- The turning outer body of a drone motor. It carries the magnets and drives the propeller.
- Datum: its top face, where the propeller's clamp sits; depths are measured down from there.
- Clamp: four M6 screws on 57 × 44 mm. Two blade bolts turn with it, 57.5 mm from the axis on the long side's direction. Their 16 mm washers and nuts reach 10.8 mm down, the bolt ends 15.8 mm.
- Shaft: pressed in, 25 mm, with a 34 mm head above the face.
- Magnet ring, glued in: 179 mm outside, from 21 to 47 mm down.
- Fixed windings reach up to 17 mm down. A fixed ring, 184 mm across, starts 49 mm down.
- Cooling air rises through the windings and must get out.
- 36 N m, 549 N of lift, 2,800 rpm; rain.
- 480 a year.

Everything here must run true to the shaft, so the bell is turned from 6061 and then milled and drilled.

The rim is 184 mm outside, in line with the fixed ring, and clears it by 1 mm. Its wall round the magnets is 2.5 mm. At 2,800 rpm the magnets load it to about 9 MPa. A ledge above the ring sets the magnets' height.

The blade nuts hang below the clamp, so a 90 mm boss lifts the clamp 12 mm above the crown and stands inside the washers. The bolt ends reach deeper still. They dip into two of the crown's four windows, which also let the cooling air out.

The boss is hollowed from below to a 2 mm skin. Four spokes, 11 mm wide, remain under the M6 threads and lead the lift to the shaft's seat, which is 14 mm long. The crown is 2 mm thick and clears the windings by 3 mm.

The model, in build123d:

```python
"""Bell. It turns about z; its top face, from which the brief measures depths, lies at z = 87."""

from math import atan2, degrees
from build123d import *

LEAD_IN = 0.5
INNER_R = 6.5
STACK_Z = 41
STACK_L = 24
MAGNET_D = 179
MAGNET_L = STACK_L + 2
BELL_D, BELL_Z, BELL_TOP, BELL_BEVEL, BELL_T, BELL_BOSS_D, BELL_BOSS_Z = 184, 39, 75, 9, 2, 90, 87
SHAFT_SEAT_D = 25
BOSS_HUB_D = 37
BOSS_SPOKE = 11
BELL_WINDOW, BELL_WINDOWS = [(52, 10, INNER_R), (78, 26, INNER_R)], 4  # half of a wedge in the crown
CLAMP_POSTS = [(x, y) for x in (-28.5, 28.5) for y in (-22, 22)]


def level(z):
    return Plane.XY.offset(z)


def figure(points, plane=Plane.XY):
    """A closed outline through (u, v) or (u, v, corner radius)."""
    with BuildSketch(plane) as sketch:
        with BuildLine():
            Polyline(*[p[:2] for p in points], close=True)
        make_face()
        for u, v, *radius in points:
            if radius:
                fillet(sketch.vertices().sort_by_distance((u, v, 0))[0], radius[0])
    return sketch.sketch


def discs(d, points=((0, 0),), plane=Plane.XY):
    with BuildSketch(plane) as sketch:
        with Locations(*points):
            Circle(d / 2)
    return sketch.sketch


def mirrored(points):
    """An outline from its half on the +v side."""
    return points + [(u, -v, *r) for u, v, *r in reversed(points)]


def bore(d, points, plane, depth):
    """Holes from a face into the piece that is being built."""
    extrude(discs(d, points, plane), amount=-depth, mode=Mode.SUBTRACT)


MAGNET_Z = STACK_Z + (STACK_L - MAGNET_L) / 2
BELL_PROFILE = [(BELL_D / 2 - LEAD_IN, BELL_Z), (BELL_D / 2, BELL_Z + LEAD_IN), (BELL_D / 2, BELL_TOP - BELL_BEVEL), (BELL_D / 2 - BELL_BEVEL, BELL_TOP),
                (BELL_BOSS_D / 2, BELL_TOP), (BELL_BOSS_D / 2, BELL_BOSS_Z - LEAD_IN), (BELL_BOSS_D / 2 - LEAD_IN, BELL_BOSS_Z)]
BELL_BORE = [(SHAFT_SEAT_D / 2 + LEAD_IN, BELL_BOSS_Z), (SHAFT_SEAT_D / 2, BELL_BOSS_Z - LEAD_IN), (SHAFT_SEAT_D / 2, BELL_TOP - BELL_T), (BELL_D / 2 - BELL_BEVEL - 1, BELL_TOP - BELL_T),
             (MAGNET_D / 2 - 2, BELL_TOP - BELL_BEVEL + 1), (MAGNET_D / 2 - 2, MAGNET_Z + MAGNET_L), (MAGNET_D / 2 + 0.04, MAGNET_Z + MAGNET_L), (MAGNET_D / 2 + 0.04, BELL_Z + LEAD_IN), (MAGNET_D / 2 + LEAD_IN, BELL_Z)]


def bell_windows():
    with BuildSketch() as windows:
        with PolarLocations(0, BELL_WINDOWS):
            add(figure(mirrored(BELL_WINDOW)[::-1]))
    return windows.sketch


def boss_pockets():
    """Under the boss, between four spokes that carry the clamp's screws."""
    with BuildSketch() as pockets:
        Circle(BELL_BOSS_D / 2 - BELL_T)
        Circle(BOSS_HUB_D / 2, mode=Mode.SUBTRACT)
        for x, y in CLAMP_POSTS[2:]:
            Rectangle(BELL_D, BOSS_SPOKE, rotation=degrees(atan2(y, x)), mode=Mode.SUBTRACT)
        fillet(pockets.vertices().filter_by(lambda v: abs(v.Y) > 1), INNER_R)
    return pockets.sketch


with BuildPart() as bell:
    revolve(figure(BELL_PROFILE + BELL_BORE, Plane.XZ), Axis.Z)
    bore(6, CLAMP_POSTS, level(BELL_BOSS_Z), BELL_BOSS_Z - BELL_TOP + BELL_T)
    extrude(level(BELL_TOP - BELL_T) * boss_pockets(), amount=BELL_BOSS_Z - BELL_TOP, dir=(0, 0, 1), mode=Mode.SUBTRACT)
    extrude(level(BELL_TOP) * bell_windows(), amount=BELL_T, dir=(0, 0, -1), mode=Mode.SUBTRACT)

result = bell.part
```
